This ring is the turning top of a hollow rotary table and the upper half of its bearing's outer race. Datum: table axis and roller mid-plane, z up, in mm.

- Rollers: 46 of 5 x 4.8, crossed at 45° on an 89 circle.
- Inner ring: 88 diameter up to z = 5.5, then a 78 sleeve.
- Lower race: 110 outside, meets this ring at z = 0, with the table gear under it. Through both, twelve M3 screws on a 103 circle (15°, then every 30°) reach z = 5.3; two 3 mm pins at 60° and 240° reach z = 5.
- Fixture face at z = 21.5: registers 114 h7 and 92 H7; on a 104 circle, six M5 x 8 (from 30°) and 5 H7 dowels at 0° and 180°.
- Seals: a fixed 114 lip between z = 1.5 and 6.5; a 78 x 92 x 6 seal to carry.
- Sensor flag at 180°: seat 56.3 from the axis, two M2.5 screws 12 apart at z = 13.5.
- Load: 2,450 N, 50 N m tilt, 40 N m torque.
- 1,000 a year.

Rollers and seal lip need hard tracks, while the many threads are easier to cut soft. I turn the ring from 100Cr6 tube, drill and tap it, then induction harden only the raceway and seal land. Both are ground in one holding with the registers, so the fixture runs true to the rollers.

Only the upper 45° flank is here. The ring is open below it, so rollers can be laid in without a filling hole. A skirt 2.5 mm deep with a 110 mm bore centres the lower race.

A web from z = 6.5 to 11 is the floor of the inner seal's seat. It passes 1 mm above the inner ring's shoulder. Above the seal, 4.5 mm of the 92 mm register stays free for fixtures.

The M3 holes from below lie between the M5 holes in angle, and their drill points end 3.5 mm short of each other in height. The flag's flat is 0.7 mm deep and starts at z = 10, clear above the outer lip.

The model, in CadQuery:

```python
"""Output ring."""

from math import cos, radians, sin, sqrt, tan
import cadquery as cq

LEAD = 0.5  # lead-in of bores, spigots and shaft ends
MOUTH = 0.3  # countersink of holes
ROOT_R = 0.5  # inside corners of pieces that are quenched
SLIP = 0.03  # tolerance for finding the edges to fillet
DRILL_POINT = 140
PITCH = {2.5: 0.45, 3: 0.5, 4: 0.7, 5: 0.8, 8: 1.25}
SPRING_PIN_D = 3
REAM_STOCK, REAM_RUN_OUT = 0.2, 1
RING_D = 114
RING_H = 21.5
REGISTER_D, INNER_SEAL_W, INNER_SEAL_DROP = 92, 6, 4.5
FACE_PCD, FACE_M, FACE_HOLES, FACE_THREAD, FACE_DOWEL_D, FACE_DOWEL_H = 104, 5, 6, 8, 5, 8
RING_WEB_D, RING_WEB_Z, RING_SKIRT_H = 86, 6.5, 2.5
INNER_SEAL_Z = RING_H - INNER_SEAL_DROP - INNER_SEAL_W
RACE_PCD, RACE_GAP, RACE_RELIEF = 89, 1, 1.3
RACE_RING_D = 110
ROLLER_D = 5
RACE_DEPTH = ROLLER_D / sqrt(2)
RACE_OUTER_D = RACE_PCD + RACE_GAP
GEAR_M = 3
GEAR_SCREWS = 12
GEAR_PCD = 103
GEAR_THREAD = 6.2
GEAR_PIN_ANGLE, GEAR_PIN_H = 60, 5
FLAG_M = 2.5
FLAG_SCREW_GAP = 12
FLAG_THREAD = 5
FLAG_DROP = 8
FLAG_SEAT_R, FLAG_SEAT_LOW, FLAG_SEAT_HIGH = 56.3, -3.5, 4.5  # flat under the foot


def polar(r, angle):
    return r * cos(radians(angle)), r * sin(radians(angle))


def bolt_circle(d, count, first=0):
    return [polar(d / 2, first + k * 360 / count) for k in range(count)]


FACE_TAPS = bolt_circle(FACE_PCD, FACE_HOLES, 180 / FACE_HOLES)
FACE_DOWELS = bolt_circle(FACE_PCD, 2)
GEAR_HOLES = bolt_circle(GEAR_PCD, GEAR_SCREWS, 180 / GEAR_SCREWS)
GEAR_PINS = bolt_circle(GEAR_PCD, 2, GEAR_PIN_ANGLE)
FLAG_HOLES = [(side * FLAG_SCREW_GAP / 2, RING_H - FLAG_DROP) for side in (1, -1)]


def turned(*corners):
    """A turned piece from the corners (diameter, height) of its half section."""
    outline = [(d / 2, z) for d, z in corners]
    return cq.Workplane("XZ").polyline(outline).close().revolve(360, (0, 0, 0), (0, 1, 0))


def hole(*steps):
    """A blind hole from z = 0 down through its steps (diameter, depth), with a countersunk mouth and the drill's point."""
    first, (last, depth) = steps[0][0], steps[-1]
    wall = [(first + 2 * MOUTH, 0), (first, -MOUTH)]
    for k, (d, end) in enumerate(steps):
        wall += [(d, -steps[k - 1][1]), (d, -end)] if k else [(d, -end)]
    tip = depth + last / 2 / tan(radians(DRILL_POINT / 2))
    return turned((0, 0), *wall, (0, -tip))


def tap_run_out(m):
    return 2 * PITCH[m]


def ream_drill(d):
    return round(d - REAM_STOCK, 1)


def tapped(m, thread):
    return hole((m, thread), (m - PITCH[m], thread + tap_run_out(m)))


def reamed(d, depth):
    return hole((d, depth), (ream_drill(d), depth + REAM_RUN_OUT))


def upward(cutter):
    return cutter.rotate((0, 0, 0), (1, 0, 0), 180)


def drill(cutter, plane, places):
    """The holes of one pattern, to be taken out of a piece."""
    tool = cutter.val()
    return plane.pushPoints(places).eachpoint(lambda loc: tool.moved(loc), useLocalCoordinates=True)


def circle_at(edge, d, z):
    return edge.geomType() == "CIRCLE" and abs(edge.radius() - d / 2) + abs(edge.Center().z - z) < SLIP


def outer_flank():
    """Corners of the upper half of the outer 90 degree V raceway with its relief, from the joint at z = 0 to its lip."""
    lip, foot = RACE_GAP / 2, RACE_DEPTH - RACE_RELIEF / 2
    half = [(RACE_DEPTH, 0), (RACE_DEPTH, RACE_RELIEF / 2), (foot, RACE_RELIEF / 2), (lip, RACE_DEPTH - lip)]
    return [(RACE_PCD + 2 * r, h) for r, h in half]


ring = turned(
    (RACE_RING_D, -RING_SKIRT_H),
    (RACE_RING_D, 0),
    *outer_flank(),
    (RACE_OUTER_D, RING_WEB_Z),
    (RING_WEB_D, RING_WEB_Z),
    (RING_WEB_D, INNER_SEAL_Z),
    (REGISTER_D, INNER_SEAL_Z),
    (REGISTER_D, RING_H),
    (RING_D, RING_H),
    (RING_D, -RING_SKIRT_H),
)
roots = [(RACE_OUTER_D, RING_WEB_Z), (REGISTER_D, INNER_SEAL_Z), (RACE_RING_D, 0)]
ring = ring.edges().filter(lambda e: any(circle_at(e, d, z) for d, z in roots)).fillet(ROOT_R)
ring = ring.faces(">Z").edges().chamfer(LEAD)
ring = ring.faces("<Z").edges().chamfer(MOUTH)

# Output face: six M5 and two 5 H7 on a 104 circle, between the 114 h7 and 92 H7 registers
output_face = cq.Workplane("XY", origin=(0, 0, RING_H))
ring = ring.cut(drill(tapped(FACE_M, FACE_THREAD), output_face, FACE_TAPS))
ring = ring.cut(drill(reamed(FACE_DOWEL_D, FACE_DOWEL_H), output_face, FACE_DOWELS))

# Screws and pins of the gear
joint = cq.Workplane("XY")
ring = ring.cut(drill(upward(tapped(GEAR_M, GEAR_THREAD)), joint, GEAR_HOLES))
ring = ring.cut(drill(upward(hole((SPRING_PIN_D, GEAR_PIN_H))), joint, GEAR_PINS))

# Seat and threads of the flag
ring = ring.cut(
    cq.Workplane("XY", origin=(-FLAG_SEAT_R - RING_D, 0, RING_H - FLAG_DROP + FLAG_SEAT_LOW))
    .box(RING_D, RING_D, FLAG_SEAT_HIGH - FLAG_SEAT_LOW, centered=(False, True, False))
)
flag_seat = cq.Workplane(cq.Plane(origin=(-FLAG_SEAT_R, 0, 0), xDir=(0, -1, 0), normal=(-1, 0, 0)))
ring = ring.cut(drill(tapped(FLAG_M, FLAG_THREAD), flag_seat, FLAG_HOLES))

result = ring
```
